Two loose jaws in a brace's chuck must open by themselves when the shell is unscrewed, and must lift out together with their spring for cleaning. 4,000 springs a year.

Datum: the rear ends of the shut jaws, on the spindle axis. Forward is positive.
- Each jaw has a cross bar, 2.4 mm in diameter, 5.9 mm from the axis and 23 mm forward. A window passes inside the bar, and a 2 mm wide groove runs back from it. The groove's floor is 3.7 mm from the axis.
- Each jaw moves 6.2 mm outward and must be pushed all the way.
- Behind the jaws the spindle has a slit, 1 mm wide. Its floor is 9.6 mm behind the datum at the axis and rises outward on a 50 mm radius.
- The shell's thread surrounds the slit, 22.4 mm across.
- A bit can reach 5 mm behind the datum.
- Sawdust and damp.

One bent wire can do the whole job: a base across the slit and a leg up to each jaw. It is 0.8 mm spring steel, which drops freely into a 1 mm slit.

The base lies 7 mm behind the datum. That is above the slit's floor and still clear of the deepest bit. Its corners are 10.3 mm from the axis, so the wire stays inside the shell's thread.

Each leg leans inward, passes inside its jaw's bar and hooks outward round it through 110 degrees. Pushing from inside, it spreads the jaw, and the hook makes jaws and spring come out as one. The bends have a 1.6 mm centreline radius, so the hook fits the 2.4 mm bar exactly. A 1.2 mm straight tip finishes it.

That is the fitted shape, with the jaws shut. A wire bent to it would press on nothing, so the model is the free shape, whose legs stand further out and still press after 6.2 mm of travel. That travel swings each leg about 12 degrees, so the wire is bent with each leg 18 degrees further out than it lies with the jaws shut, which leaves 6 degrees of push with the jaws fully open. Free, the centres of the hooks are 15.4 mm from the axis, 3.3 mm beyond the bars of the open jaws, and the spring measures 34.7 mm across its tips.

The model, in CadQuery:

```python
"""Jaw spring."""

from math import asin, atan2, cos, degrees, hypot, radians, sin, sqrt, tan
import cadquery as cq

BAR_D, BAR_Y, BAR_Z = 2.4, 5.9, 23  # the spring hooks round this bar
WIRE_D, WIRE_BASE_Y, WIRE_BASE_Z, WIRE_HOOK, WIRE_TIP_L = 0.8, 10.3, -7, 110, 1.2
WIRE_SPREAD = 18  # free, each leg stands so many degrees further out than with the jaws shut; 0 gives the fitted shape
WIRE_BEND_R = (BAR_D + WIRE_D) / 2


def step(start, length, angle):
    return start[0] + length * cos(radians(angle)), start[1] + length * sin(radians(angle))


def wire_path():
    """The free spring's corners: each leg, once sprung in, passes inside its jaw's bar, and hooks outward round it."""
    base, dy, dz = (WIRE_BASE_Y, WIRE_BASE_Z), BAR_Y - WIRE_BASE_Y, BAR_Z - WIRE_BASE_Z
    heading = degrees(atan2(dz, dy) + asin(WIRE_BEND_R / hypot(dy, dz))) - WIRE_SPREAD
    tangent = WIRE_BEND_R * tan(radians(WIRE_HOOK / 2))
    hook = step(base, sqrt(dy**2 + dz**2 - WIRE_BEND_R**2) + tangent, heading)
    leg = [base, hook, step(hook, tangent + WIRE_TIP_L, heading - WIRE_HOOK)]
    return [(-y, z) for y, z in leg[::-1]] + leg


corners = [cq.Vector(0, y, z) for y, z in wire_path()]
path = cq.Wire.makePolygon(corners).fillet(WIRE_BEND_R)
start = cq.Plane(origin=corners[0], xDir=(1, 0, 0), normal=corners[1] - corners[0])

result = cq.Workplane(start).circle(WIRE_D / 2).sweep(path)
```
